A pan and tilt head hangs under this part, at the tip of an underwater camera arm. Measure from the pan axis, x forward.

The head's body is 76 mm square with a flat top and four M6 threads on a 60 mm square. In the middle of that top sits a loose 30 mm sealing plug, which case oil can push upward; your part must keep it in. Behind, an upright flange 120 mm wide is welded on. Its top edge is level with the body's top, from x = -55 to -49. A 3 mm gusset is welded against each side, at y = 60 and -60, from x = -49 to -17.

Pipe elbows stand up in front from x = 50. When the arm is driven onto the deck, the head takes 750 N upward, 30 mm ahead of the axis. A pan stall adds 83 N m of twist. It works in seawater; we make 30 a year.

This is a short cantilever from the flange. The worst force acts 79 mm ahead of the flange's face: 750 N x 79 mm = 59 N m. Across a 120 x 6 mm section that is 82 MPa, without counting the gussets, so 6 mm of 316 is enough.

It is flat, so it is laser cut, then welded and painted with its flange. It runs from x = -55, over the flange's whole top edge, to x = 39, just past the body's front and clear of the elbows. The 120 mm width brings its sides to the gussets. The front corners are rounded to 4 mm.

Four 6.6 mm holes on the 60 mm square are drilled in a jig, to match the body. In a pan stall each screw carries 83/(4 x 0.0424) = 490 N sideways, which friction under the heads can hold. There is no hole in the middle: the solid plate is what retains the plug.

The model, in FreeCAD:

```python
"""Mount plate."""

import FreeCAD as App
import Part
from FreeCAD import Vector

PLATE = 6
CLEAR = {4: 4.5, 5: 5.5, 6: 6.6, 8: 9}  # ISO 273
FLANGE_W = 120
FLANGE_R = 4
CHEEK_BACK = 65
PAN_X = 126
MOUNT_BACK = CHEEK_BACK + PLATE - PAN_X
MOUNT_FRONT = 39
BODY_SCREW = 6
BODY_SCREW_GAP = 60
SIDES = (-1, 1)

BODY_SCREWS = [(x * BODY_SCREW_GAP / 2, y * BODY_SCREW_GAP / 2) for x in SIDES for y in SIDES]

half = FLANGE_W / 2
plate = Part.makeBox(MOUNT_FRONT - MOUNT_BACK, FLANGE_W, PLATE, Vector(MOUNT_BACK, -half, 0))
front_corners = [
    e for e in plate.Edges
    if abs(e.CenterOfMass.x - MOUNT_FRONT) < 1e-4 and abs(e.CenterOfMass.z - PLATE / 2) < 1e-4
]
plate = plate.makeFillet(FLANGE_R, front_corners)

for x, y in BODY_SCREWS:
    plate = plate.cut(Part.makeCylinder(CLEAR[BODY_SCREW] / 2, PLATE + 2, Vector(x, y, -1)))

result = plate
Part.show(result)
```
